We need the side wall of a weatherproof electronics box, ten a year. A flat aluminium deck lies below and a flat lid 62 mm above it. Datum: middle of the deck's top, x to the left, y aft.

Deck and lid have 4.5 mm holes for 3.5 mm screws at x ±138 with y 0 and ±80.5, and at x 0 with y ±80.5. A 3 mm foam gasket lies at each, and should be squeezed by 1 mm.

Inside stand a board, 120 × 140 mm, centred at x −70, and a computer, 90 × 110 × 48 mm, at x 81, y 15.

In front, a cable frame with a 95 × 34 mm insert block is centred at x −69, height 31; its 3.5 mm screws lie ±54 and ±17 from its middle. The rear one is 38 × 34 mm, at x −100, with screws at ±25.5 and ±17. Bushes at height 36: 16 mm at x 108 in front; 16 mm at x −40 and 12 mm at x 15 behind.

Rain, salt and blown sand must stay out. The deck measures 328 × 194 mm.

Eight screw posts, two large cut-outs and eight blind screw bosses in a thin frame would be slow to mill or weld. At ten a year I print the wall in PA12 powder as one piece.

It measures 290 × 175 mm outside with 3 mm walls, which takes board and computer side by side. The wall itself is 58 mm high, but a 7 mm stop in each screw post is the full 62 mm. Deck and lid draw up against the stops, so each 3 mm gasket ends at 2 mm however hard the screws are turned.

The posts are 13 mm across and have pilot holes from both ends for thread-forming screws.

The cut-outs are 1 mm larger than the insert blocks, 96 × 35 and 39 × 35 mm, and leave the blocks' full size to the leads. The frames' screw holes are 9 mm deep, in bosses that reach 10 mm in from the outer face. They stay blind, and no water follows the threads.

The part in CadQuery (millimetres):

```python
"""Box wall."""

import cadquery as cq

PLAY = 0.2  # round a printed piece
PILOT = {2.2: 1.7, 2.9: 2.3, 3.5: 2.7, 3.9: 3.1}  # for screws that form their thread in nylon
BRAKED_LEAD_D = 6
BOX, BOX_WALL, BOX_BOSS_D, BOX_STOP_D, BOX_R = (290, 175, 62), 3, 13, 7, 7
GASKET_T = 3
GASKET_SQUEEZE = 1
ENTRY_Z = 31
ENTRY_PITCH = (19, 17)
ENTRY_SCREW_OUT = 6.5
ENTRY_BOSS = (8, 7)
ENTRY_GASKET = (0.5, 4)  # its edges, from the inserts
LAMP_WIRE_D = 1.4
ENTRIES = {  # x, the wall, and each column's upper and lower insert; every lead and every loose wire has a bore of its own diameter
    "Front": (-69, -1, [({"right stepper": 5}, {"lift home": 3}), ({"front right": 5}, {"servo": 4}), ({"left stepper": 5}, {"cross home": 3, "bin": 3}),
                        ({"front left": 5}, {"lamp plus": LAMP_WIRE_D, "lamp minus": LAMP_WIRE_D}), ({"antenna": 3}, {"down camera": 3.5})]),
    "Rear": (-100, 1, [({"supply": 8}, {}), ({"rear right": BRAKED_LEAD_D}, {"rear left": BRAKED_LEAD_D})]),
}
BREATHER_X = 15
BREATHER_THREAD = (12, 10)
M12_Z, NETWORK_X, STOP_SOCKET_X = 36, 108, -40
M12_TAIL = (16, 15)


def seat(x, v, z):
    """A workplane on the front (v = -1) or rear (v = 1) face, whose z points out of the work."""
    return cq.Workplane(cq.Plane(origin=(x, v * BOX[1] / 2, z), xDir=(-v, 0, 0), normal=(0, v, 0)))


def rounded(width, height, r):
    return cq.Sketch().rect(width, height).vertices().fillet(r)


BOX_BOSSES = [(a * (BOX[0] / 2 - BOX_R), b * (BOX[1] / 2 - BOX_R)) for a in (1, 0, -1) for b in (1, 0, -1) if a or b]
ENTRY_WINDOWS = {name: (len(columns) * ENTRY_PITCH[0], 2 * ENTRY_PITCH[1]) for name, (*_, columns) in ENTRIES.items()}


def boss(d, length, z=0):
    return cq.Workplane("XY", origin=(0, 0, z)).pushPoints(BOX_BOSSES).circle(d / 2).extrude(length)


# The wall and its screw bosses
wall_z = GASKET_T - GASKET_SQUEEZE
wall_h = BOX[2] - 2 * wall_z
base = cq.Workplane("XY", origin=(0, 0, wall_z))
wall = (
    base.placeSketch(rounded(BOX[0], BOX[1], BOX_R)).extrude(wall_h)
    .cut(
        cq.Workplane("XY", origin=(0, 0, wall_z))
        .placeSketch(rounded(BOX[0] - 2 * BOX_WALL, BOX[1] - 2 * BOX_WALL, BOX_R - BOX_WALL))
        .extrude(wall_h)
    )
    .union(boss(BOX_BOSS_D, wall_h, wall_z))
    .union(boss(BOX_STOP_D, BOX[2]))
)

for name, (x, v, _) in ENTRIES.items():
    w, h = ENTRY_WINDOWS[name]
    screws = (w + 2 * ENTRY_SCREW_OUT, h, 2, 2)
    window = rounded(w + 2 * ENTRY_GASKET[0], h + 2 * ENTRY_GASKET[0], ENTRY_GASKET[0])
    wall = (
        wall.union(seat(x, v, ENTRY_Z).rarray(*screws).circle(ENTRY_BOSS[0] / 2).extrude(-(BOX_WALL + ENTRY_BOSS[1])))
        .cut(seat(x, v, ENTRY_Z).rarray(*screws).circle(PILOT[3.5] / 2).extrude(-(BOX_WALL + ENTRY_BOSS[1] - 1)))
        .cut(seat(x, v, ENTRY_Z).placeSketch(window).extrude(-BOX_WALL))
    )

for x, v, d in (
    (NETWORK_X, -1, M12_TAIL[0]),  # the two 16 mm bushes
    (STOP_SOCKET_X, 1, M12_TAIL[0]),
    (BREATHER_X, 1, BREATHER_THREAD[0]),
):
    wall = wall.cut(seat(x, v, M12_Z).circle(d / 2 + PLAY).extrude(-BOX_WALL))

wall = wall.cut(boss(PILOT[3.5], 14)).cut(boss(PILOT[3.5], 14, BOX[2] - 14))

result = wall
```
